Three of these turn a piston rod's axial push into the radial motion of three gripper jaws. 1,500 a year. All positions are in mm from the pivot's centre.
- Pivot: hardened pin, 4.5 diameter, greased.
- Housing: a slot 5.4 wide, with its floor 4.4 behind the pivot. The floor ends 5.0 to 5.3 inward of the pivot; from there to the rod there is room to 6.2 behind the pivot, for the lever's tip to swing into.
- Rod: a groove 4 wide between flat faces, open towards the pivot. Its rim is 7.5 and its root 11.15 inward of the pivot. It moves 3.15 forward and back from level with the pivot.
- Jaw: a fork with a slot 4 wide and 5 thick. Its flat flanks run from 8.7 to 11.0 forward of the pivot. It moves 3.5 inward and outward.
- The force ratio, jaw to rod, should be 0.9 and stay constant over the stroke.
- Load: 103 N from the rod, 92 N to the jaw, two cycles a second.
- Play shifts the jaw, so keep it to a few hundredths.

A constant ratio follows if both ends are round and run between flat faces, because rod and jaw then both move with the sine of the angle. Arms of 9 and 10 mm give 0.9, and the strokes ask for ±20.5°.

The tips are 3.97 mm in a 4 mm slot. Contact pressure is √(103 × 115,000 / (π × 5 × 1.985)) ≈ 620 MPa, so the steel must be hard. I mill the lever, 5 mm thick, from 450 HB wear plate that is hard as sold. That avoids heat treatment and its distortion, and bore and tips are cut in one set-up.

The hub is 8.5 mm and leaves 0.15 mm above the slot's floor. The lever can rest there while the pin goes in. The arms taper to necks with 1.6 mm fillets. The jaw arm's neck is 2.4 mm wide and sees 92 × 2.2 / 4.9 mm³ = 41 MPa.

CAD program (CadQuery, mm):

```python
"""Lever."""

from math import asin, cos, degrees, radians, sin
import cadquery as cq

EDGE = 0.3  # broken edges
PIVOT_D = 4.5
PIVOT_PLAY = 0.03
ROD_ARM, JAW_ARM, LEVER_T = 9, 10, 5
HUB_D, TIP_D, TIP_PLAY, NECK_FILLET = 8.5, 4, 0.03, 1.6


def polar(r, angle, across=0):
    """The point r out along the angle, and across to its left."""
    a = radians(angle)
    return r * cos(a) - across * sin(a), r * sin(a) + across * cos(a)


def neck_and_tip(arm, angle):
    """The left neck, the end of the round tip and the right neck of an arm."""
    tip_r = (TIP_D - TIP_PLAY) / 2
    taper = asin(HUB_D / 2 / arm)
    along, across = arm - tip_r * cos(taper), tip_r * sin(taper)
    return polar(along, angle, across), polar(arm + tip_r, angle), polar(along, angle, -across)


def lever_blank():
    """A hub and two tapered arms with round tips."""
    rod_spread, jaw_spread = (90 - degrees(asin(HUB_D / 2 / arm)) for arm in (ROD_ARM, JAW_ARM))
    rod_left, rod_tip, rod_right = neck_and_tip(ROD_ARM, 180)
    jaw_left, jaw_tip, jaw_right = neck_and_tip(JAW_ARM, 90)

    # the inner flanks of the arms, both tangent to the hub, meet in the crook
    flank_1, flank_2 = 180 - rod_spread, 90 + jaw_spread
    crook = polar(HUB_D / 2 / cos(radians((flank_2 - flank_1) / 2)), (flank_1 + flank_2) / 2)

    return (
        cq.Workplane("XY")
        .workplane(offset=-LEVER_T / 2)
        .moveTo(*polar(HUB_D / 2, 180 + rod_spread))
        .lineTo(*rod_left)
        .threePointArc(rod_tip, rod_right)
        .lineTo(*crook)
        .lineTo(*jaw_left)
        .threePointArc(jaw_tip, jaw_right)
        .lineTo(*polar(HUB_D / 2, 90 - jaw_spread))
        .threePointArc(polar(HUB_D / 2, -45), polar(HUB_D / 2, 180 + rod_spread))
        .close()
        .extrude(LEVER_T)
        # necks and crook lie outside the hub circle
        .edges("|Z")
        .filter(lambda e: e.Center().Length > HUB_D / 2 + 0.1)
        .fillet(NECK_FILLET)
    )


lever = (
    lever_blank()
    .faces(">Z")
    .workplane(origin=(0, 0, 0))
    .hole(PIVOT_D + PIVOT_PLAY)
    .edges("%CIRCLE")
    .filter(lambda e: e.IsClosed())
    .chamfer(EDGE)
)

result = lever
```
